Please design the plug that closes a round gas chamber and carries its metering seat. Heights run inward from the plug's outer face.

- Chamber: M48 × 1 female thread to a shoulder at 8 mm, then a lead-in that narrows from 44.7 mm to a 43.7 mm bore at 9.4 mm. Seal: O-ring 41 × 1.78. Tightened to 25 N m, outer face flush.
- Centre: outlet stud, 7/16-20, 9.1 mm long, with an SAE J1926-1 size 4 O-ring.
- 17.5 mm off centre: electrical jack, 1/4-36 thread 4.5 mm long, with a 2.8 mm sleeve passing inward. Its 10.5 mm flange carries an O-ring, 6.5 × 1, that seals on the plug's outer face.
- A wave spring, 31.6 × 26.4 mm, stands between 14.0 and 15.6 mm. A sliding ring, bore 26 mm, has its guiding web from 15.6 to 16.6 mm.
- Three M2 × 8 screws at 18.3 mm radius, 60°, 180° and 300° from the jack, heads seated at 19.0 mm.
- A rubber pad faces the plug at 17.15 mm. It closes with 0.21 N, sinks 0.01 mm, and lifts to a 0.05 mm gap for 500 sccm of air from one atmosphere.

Gas at 3.45 bar inside, vacuum in the outlet. 300 a year.

The seat has to stay true to the faces that position the pad, so plug, boss and nozzle are one piece of 304, turned. The seat at 17.16 mm and the spring's shoulder at 14 mm are cut in one chucking.

The orifice is 0.5 mm. At 0.05 mm lift the gap round it is 0.079 mm², well under the orifice's 0.196 mm², so the lift meters the flow. The land is 0.7 mm across: 0.21 N on 0.19 mm² gives about 1.1 MPa on the rubber.

The O-ring groove is 41 mm in diameter, which squeezes the 1.78 mm cord by 24% in the 43.7 mm bore. It lies inboard of the M48 thread, so the thread stays in air. The boss is 25.92 mm, leaving the ring 0.08 mm to slide. M2 holes are blind, 4.2 mm deep, so no gas path crosses the plug there. Two 4 mm holes in the outer face take a pin spanner.

CAD program (build123d, mm):

```python
"""Housing. The plug that closes the cup and carries the seat"""

from math import radians, tan
from build123d import *

EDGE = 0.3
SEAM_EDGE = 0.15
CHAMBER_D = 43.7
BODY_THREAD = 48
BODY_THREAD_L = 8
BODY_EDGE = 0.7
PORT_THREAD, PORT_DEPTH, PORT_DRILL, PORT_DRILL_DEPTH = 11.11, 13.4, 9.9, 15.4
PORT_MOUTH, PORT_CONE_L, PORT_CONE = 12.4, 2.4, 12
SHOULDER_Z, BOSS_D, BOSS_H, FIT = 14, 26, 2.6, 0.08
WAVE_H = 1.6
GROOVE_Z, GROOVE_W = 10.4, 2.4
ORIFICE, SEAT_D = 0.5, 0.7  # a polished land; the pad bears on it with 1.1 MPa, and with 0.8 when aged and cold
SKIRT_H = 1
LEDGE_H = 2.8
SCREW_R, SCREW_START = 18.3, 60
M2 = 2
M2_DEPTH = 4.2
PAD_T = 0.25
PAD_SINK = 0.01  # of the seat into the pad under the whole preload
SUPPORT_Z = SHOULDER_Z + WAVE_H - SKIRT_H
BOSS_Z = SHOULDER_Z + BOSS_H
LEDGE_Z = SUPPORT_Z + LEDGE_H
SEAT_Z = LEDGE_Z - PAD_T + PAD_SINK
NOZZLE_D = SEAT_D + 2 * (SEAT_Z - BOSS_Z)
SPANNER_D, SPANNER_DEPTH, SPANNER_R = 4, 4, 17
JACK_R = 17.5
JACK_THREAD = 6.35
JACK_TAP_DEPTH = 7
JACK_DRILL, JACK_DRILL_DEPTH, LEAD_HOLE = 5.65, 8.2, 3
BODY_RING = (41, 1.78)
UP = (Align.CENTER, Align.CENTER, Align.MIN)


def turned(*outline):
    """A solid of revolution about z, from its corners as (diameter, z)."""
    with BuildPart() as solid:
        with BuildSketch(Plane.XZ):
            with BuildLine():
                Polyline([(d / 2, z) for d, z in outline], close=True)
            make_face()
        revolve(axis=Axis.Z)
    return solid.part


def rod(d, start, end, low=0, high=0):
    """A round length on the z axis, chamfered at its low and high end."""
    with BuildPart() as solid:
        with Locations((0, 0, start)):
            Cylinder(d / 2, end - start, align=UP)
        for index, size in ((0, low), (-1, high)):
            if size:
                chamfer(solid.faces().sort_by(Axis.Z)[index].edges(), size)
    return solid.part


def drilled(d, depth):
    """A blind hole from z = 0 upward, with a 140 degree point."""
    return turned((0, 0), (d, 0), (d, depth), (0, depth + d / 2 / tan(radians(70))))


def port_cone():
    """The O-ring cone of a port, as (diameter, depth)."""
    throat = PORT_MOUTH - 2 * PORT_CONE_L * tan(radians(PORT_CONE))
    return [(PORT_MOUTH, 0), (throat, PORT_CONE_L), (PORT_DRILL, PORT_CONE_L + (throat - PORT_DRILL) / 2)]


def port():
    """The room of a straight-thread port, its mouth on z = 0."""
    with BuildPart() as room:
        add(rod(PORT_DRILL, 0, PORT_DRILL_DEPTH))
        add(rod(PORT_THREAD, 0, PORT_DEPTH))
        add(turned((0, 0), *port_cone(), (0, PORT_DEPTH)))
    return room.part


with BuildPart() as housing:
    add(rod(BODY_THREAD, 0, BODY_THREAD_L, BODY_EDGE, BODY_EDGE))
    add(rod(CHAMBER_D - FIT, BODY_THREAD_L, SHOULDER_Z, high=EDGE))
    with BuildSketch(Plane.XY.offset(GROOVE_Z)):
        Circle(CHAMBER_D / 2)
        Circle(BODY_RING[0] / 2, mode=Mode.SUBTRACT)
    extrude(amount=GROOVE_W, mode=Mode.SUBTRACT)
    add(rod(BOSS_D - FIT, SHOULDER_Z, BOSS_Z, high=SEAM_EDGE))
    with Locations((0, 0, BOSS_Z)):
        Cone(NOZZLE_D / 2, SEAT_D / 2, SEAT_Z - BOSS_Z, align=UP)
    add(port(), mode=Mode.SUBTRACT)
    Hole(ORIFICE / 2)
    with Locations((JACK_R, 0)):
        add(drilled(JACK_DRILL, JACK_DRILL_DEPTH), mode=Mode.SUBTRACT)
        Hole(JACK_THREAD / 2, JACK_TAP_DEPTH)
        Hole(LEAD_HOLE / 2)
    with PolarLocations(SPANNER_R, 2, 90):
        add(drilled(SPANNER_D, SPANNER_DEPTH), mode=Mode.SUBTRACT)
    with Locations((0, 0, SHOULDER_Z)), PolarLocations(SCREW_R, 3, SCREW_START):
        Hole(M2 / 2, M2_DEPTH)

result = housing.part
```
